The objective of our demonstration microscope needs a fine focus of at least 0.08 mm, straight up and without play. This part guides and drives it. We build 200 a year.

Heights are from the scanner's underside, y from the objective's axis.

- **Front:** the objective's ring mounts at y = 24 mm with two M3 screws at x = ±9, height 24. Ring and objective weigh about 1.4 N, centred near the axis.
- **Back:** a fixed slider, face at y = 50 mm, with M3 screws at x = ±10.5, height 10.5. All four M3 screws reach 5 mm past their mounting faces.
- **Sides:** cover plates with inner faces at x = ±18 mm, held by M2 screws at y = 47, heights 5 and 36. They must not touch anything that moves.
- **Drive:** an upright piezo stack, 5 × 5 × 24 mm, that grows 24 µm at 120 V. It must be preloaded, since it cannot be pulled.

Height is limited to 56 mm by the stage above. Drips from above should be kept off the moving parts.

The stack gives 24 µm and I need at least 80, so the part is both guide and lever, cut from one block. Two leaves, 0.4 mm thick and 16 mm long, let the front column rise parallel to the fixed back one.

The stack pushes a lever 2.5 mm from its pivot. A thin tie 14 mm from the pivot lifts the front column: 24 × 14 / 2.5 = 134 µm before losses. Stack and pivot act through 0.3 mm necks that lie along the force, so they bend easily but hardly give in length.

A screw from below preloads the stack and raises the front by 0.1 mm. At full stroke the necks have turned 0.234 / 14 = 0.017 rad over 1.8 mm: Etθ/2L = 72,000 × 0.3 × 0.017 / 3.6 = 102 MPa, low for aluminium 7075-T6.

The outside is milled and the windows are wire-cut straight through. A fixed roof catches drips; the 0.4 mm slit below it leaves 0.17 mm at full rise. Only the back column and the roof are 36 mm wide. The rest is 35 mm, 0.5 mm clear of each cover. A 2 mm cutter can mill this step; the round it leaves in the corner below the roof stays off the leaf.

The roof doesn't move, so it needs no such clearance. At 35 mm, water could run off its sides, through two 0.5 mm gaps, onto the lever and the front column. At 36 mm it meets the covers; once these are screwed on, the two joints are sealed with silicone from above. Without a rim, water could also run off the front edge, which is flush with the front column, and creep into the slit. The rim all round, 1 mm wide and 2 mm high, makes the roof a tray for 34 × 24 × 2 = 1,632 mm³, or 1.6 ml, to be wiped dry after a spill. The part is 43 mm high, within the 56 allowed.

CAD program (CadQuery, mm):

```python
"""Focus flexure. Two leaves guide the front column; the stack lifts it 0.11 through a tie and a lever of 5.6 to 1, whose two necks lie along the force."""

import cadquery as cq

PITCH = {2: 0.4}
GAP = 0.5
SHORT_STACK = 24
LEAF = 0.4
FLEXURE_W, FLEXURE_Y, FLEXURE_H, COLUMN = 36, (24, 50), 41, 5
FOCUS_STACK, ROOF_SLIT = (0, 41.5, 5.5), (38.4, 38.8)
RIM_W, RIM_H = 1, 2  # the roof's rim stands on FLEXURE_H
NECK, NECK_L, ROOT_R, LEVER_ARM = 0.3, 2.5, 0.35, 2.5
RING_SCREWS = [(x, 24) for x in (-9, 9)]
CARRIER_SCREWS = [(x, 10.5) for x in (-10.5, 10.5)]
SIDE_SCREWS = [(47, z) for z in (5, 36)]


def block(width, ys, zs):
    """A box of a width about x = 0; the other sides are ranges."""
    return (
        cq.Workplane("XY", origin=(0, ys[0], zs[0]))
        .box(width, ys[1] - ys[0], zs[1] - zs[0], centered=(True, False, False))
    )


front, back = FLEXURE_Y[0] + COLUMN, FLEXURE_Y[1] - COLUMN
_, y, foot = FOCUS_STACK
width, seat, cap, tie, pivot = FLEXURE_W - 2 * GAP, foot - GAP, foot + SHORT_STACK, front + 0.8, y + LEVER_ARM
necks, leaves = (cap + 2, cap + 2 + NECK_L), (LEAF, ROOF_SLIT[0] - LEAF)
roots = [(at + s * NECK / 2, z) for at in (y, pivot) for s in (-1, 1) for z in necks]
roots += [(at, z) for at in (front, back) for z in leaves] + [(at, z) for at in (tie, tie + LEAF) for z in (seat, necks[1])]

part = (
    block(width, FLEXURE_Y, (0, FLEXURE_H))
    .union(block(FLEXURE_W, (back + 0.2, FLEXURE_Y[1]), (0, FLEXURE_H)))
    .cut(block(width, (FLEXURE_Y[0], back), ROOF_SLIT))
    .cut(block(width, (front, back), leaves))
    .union(block(width, (y - 4, back), (1, seat)))  # seat of the preload screw
    .union(block(width, (y - 1.5, y + 1.5), (cap, necks[0])))
    .union(block(width, (pivot - 0.6, back), (cap + GAP, necks[0])))
)
for at in (y, pivot):
    part = part.union(block(width, (at - NECK / 2, at + NECK / 2), necks))
part = (
    part
    .union(block(width, (front + LEAF, back - LEAF), (necks[1], leaves[1] - 0.6)))  # lever
    .union(block(width, (tie, tie + LEAF), (seat, necks[1])))
    .union(block(width, (front, tie + 1), (1, seat)))
)

edges = [part.edges("|X").edges(cq.selectors.NearestToPointSelector((0, *root))).val() for root in roots]
part = part.newObject(edges).fillet(ROOT_R)

# The roof meets the covers, where it is sealed; its rim makes it a tray.
roof = block(FLEXURE_W, FLEXURE_Y, (ROOF_SLIT[1], FLEXURE_H + RIM_H))
tray = (
    block(FLEXURE_W - 2 * RIM_W, (FLEXURE_Y[0] + RIM_W, FLEXURE_Y[1] - RIM_W), (FLEXURE_H, FLEXURE_H + RIM_H))
    .edges("|Z").fillet(2)
)
part = part.union(roof).cut(tray)

ring_holes = (
    cq.Workplane("XZ", origin=(0, FLEXURE_Y[0], 0))
    .pushPoints(RING_SCREWS).circle(3 / 2).extrude(-2 - COLUMN)
)
carrier_holes = (
    cq.Workplane("XZ", origin=(0, FLEXURE_Y[1], 0))
    .pushPoints(CARRIER_SCREWS).circle(3 / 2).extrude(2 + COLUMN)
)
preload_hole = cq.Workplane("XY").center(0, y).circle(3 / 2).extrude(foot)

# Threads, drilled three pitches deeper.
side_plane = cq.Workplane("YZ", origin=(FLEXURE_W / 2, 0, 0))
threads = side_plane.pushPoints(SIDE_SCREWS).circle(2 / 2).extrude(-5)
drills = side_plane.pushPoints(SIDE_SCREWS).circle((2 - PITCH[2]) / 2).extrude(-5 - 3 * PITCH[2])

part = part.cut(ring_holes).cut(carrier_holes).cut(preload_hole)
for tool in (threads, drills):
    part = part.cut(tool).cut(tool.mirror("YZ"))

result = part
```
